A control board lies 4.3 mm above a bare-edged cast metal tray, and its pin ends stand 1.6 mm out below. Something must keep pins and loose solder from touching the tray, at up to 58 V.

Positions are in mm: distance behind the motor's mounting face, then offset from the tray's centreline.

- Pin fields to cover: from 15 to 43, within 7.7 of the centreline. Beside the lead opening there is only one row, of pins 0.5 square, at offset 7.4 from 36.6 to 42.6.
- Tray opening for leads, to stay free: from 37.5 to 46.5, 13 wide.
- Post feet 6 across at (43.5, -15.4), (24.6, -15.4) and (31, 15.4).
- Post feet 7.5 across at (49.3, 13.4), (10, 12) and (10, -12).
- The tray ends at 5.
- It must stay in place through vibration at about 80 °C, without screws.
- 30,000 a year.

Only a thin barrier is wanted, since the pins already stand 2.7 mm off the metal. Polyester film of 0.25 mm insulates far beyond 58 V and leaves 2.45 mm under the pins. An adhesive back holds it without screws, and a steel-rule die cuts it in one stroke.

The outline runs from 6 to 45.5 mm behind the mounting face and is 23.6 mm wide, which keeps it about 0.6 mm from the feet of the smaller posts. In front it narrows to 15.6 mm to pass between the two larger ones.

At the rear a notch, 14 mm wide and 8.5 mm deep, goes round the lead opening with 0.5 mm to spare. One of the two arms beside it still covers the pins there. Corners are rounded to 1 mm so that they do not lift.

The part in CadQuery (millimetres):

```python
"""Insulating sheet. x = 0 lies in the motor's mounting face, and x is negative behind it; y = 0 is the tray's centreline, and z = 0 the tray's top."""

import cadquery as cq

FILM_T = 0.25
SHEET_OUTLINE = [(-37, 7), (-45.5, 7), (-45.5, 11.8), (-14.5, 11.8), (-14.5, 7.8), (-6, 7.8)]


def both_sides(half):
    """A whole outline from its upper half."""
    return [(x, -y) for x, y in half] + half[::-1]


sheet = (
    cq.Workplane("XY")
    .polyline(both_sides(SHEET_OUTLINE))
    .close()
    .extrude(FILM_T)
    .edges("|Z")
    .fillet(1)
)

result = sheet
```
